A centrifugal pump in the right half of a pool cleaner needs a lid over its spiral housing, with an inlet for 160 L/min; 30,000 are made a year. With the pump's axis and the housing's rim as datum, in mm, the housing has bosses for 2.9 screws at (forward, outboard) 34.6/31.6, 32.6/−36.6, −40.6/−35.6 and −28.4/58.6, and its outlet ends 65 outboard. The impeller is 64 across and its open blades end 1.5 below the rim; the deck's tray passes 19.5 above the rim and is held down, together with the hood, by a 3.5 screw at −26/44. The pump works against 0.6 m of water, all under chlorinated water and out of the sun.

The cover closes the pump and at the same time gives the deck and hood something to screw into. The pressure is low, 0.6 m of water or 0.006 MPa, so a flat 2.5 mm plate with four screws is enough. PC-ABS is stiff and moulds flat, which matters because the open blades run only 1.5 mm below the plate.

The inlet is 42 mm across. At 160 L/min the water passes it at 2.67 L/s ÷ 1,385 mm² = 1.9 m/s. A collar surrounds it, 5 mm high with the plate, and its mouth flares to 45 mm so that the water turns in more smoothly than over a sharp edge.

A tapered post rises to 19.5 mm above the rim, where the tray rests on it, and is bored 2.8 mm for the 3.5 mm screw. The plate follows the housing's outline out to the end of the outlet. Inlet, post and screw holes all draw along the pump's axis, so the mould needs no slides.

The model, in OpenSCAD:

```openscad
// Right pump cover, drawn where it sits in the cleaner: x forward, y left, z up from the plane that the tracks run on.
// The pump's axis is at x = 84, y = -66, and the housing's rim at z = 202. The left cover is drawn first, then mirrored.

$fn = 96;
eps = 0.01;

WALL = 2.5;
DRAFT = tan(0.7);
LEAST_DRAFT = tan(0.55);
SEAM = 0.3;  // gap between neighbouring shells
CLEAR_SMALL = 3.3;
PILOT = 2.8;
BOSS = 7;
GRILLE_Y = 134;
HOOD_SCREW = [58, 110];
TRAY_Z = 224;
PUMP = [84, 66];
PUMP_TOP = 202;
PUMP_SCREWS = [[118.6, 97.6], [116.6, 29.4], [43.4, 30.4], [55.6, 124.6]];
EYE_D = 42;

top = PUMP_TOP + WALL;
end = GRILLE_Y - WALL - SEAM;

function unit(v) = v / norm(v);

// The points of a polygon of [x, y, corner radius]; a radius of 0 leaves the corner sharp.
function outline(corners) =
    let (n = len(corners), flat = [for (c = corners) [c[0], c[1]]])
    [for (k = [0 : n - 1])
        let (
            r = corners[k][2],
            come = unit(flat[k] - flat[(k + n - 1) % n]),
            go = unit(flat[(k + 1) % n] - flat[k]),
            turn = atan2(cross(come, go), come * go),
            centre = flat[k] + unit(go - come) * r / cos(turn / 2),
            start = atan2(come[1], come[0]) - 90 * sign(turn),
            steps = r > 0 ? ceil($fn * abs(turn) / 360) : 0
        )
        each r > 0
            ? [for (i = [0 : steps]) centre + r * [cos(start + turn * i / steps), sin(start + turn * i / steps)]]
            : [flat[k]]
    ];

// A post that is d across at its tip, with draft.
module boss(root, tip, d) {
    translate([0, 0, root])
        cylinder(h = tip - root, d1 = d + 2 * DRAFT * (tip - root), d2 = d);
}

// A moulded hole that is d across at its mouth, with the least draft.
module core_pin(mouth, end, d) {
    translate([0, 0, end])
        cylinder(h = mouth - end + eps, d1 = d - 2 * LEAST_DRAFT * (mouth - end), d2 = d + 2 * LEAST_DRAFT * eps);
}

module left_pump_cover() {
    difference() {
        union() {
            translate([0, 0, PUMP_TOP])
                linear_extrude(WALL)
                    polygon(outline([
                        [-9.4, end, 0], [60, end, 3], [66, 116, 8], [82, 104.5, 20],
                        [125.5, 104.5, 8], [125.5, 20.5, 12], [33.5, 20.5, 12], [33.5, 92.4, 19]
                    ]));
            translate([PUMP[0], PUMP[1], PUMP_TOP])
                cylinder(h = 5, r = EYE_D / 2 + WALL);
            translate(HOOD_SCREW)
                boss(top - 1, TRAY_Z - WALL, BOSS);
        }
        translate([PUMP[0], PUMP[1], PUMP_TOP])
            rotate_extrude()
                polygon([
                    [0, -eps], [EYE_D / 2, -eps], [EYE_D / 2, 3],
                    [EYE_D / 2 + 1.5, 5], [EYE_D / 2 + 1.5, 5 + eps], [0, 5 + eps]
                ]);
        translate(HOOD_SCREW)
            core_pin(TRAY_Z - WALL, top, PILOT);
        for (p = PUMP_SCREWS)
            translate([p[0], p[1], PUMP_TOP - eps])
                cylinder(h = WALL + 2 * eps, d = CLEAR_SMALL);
    }
}

mirror([0, 1, 0])
    left_pump_cover();
```
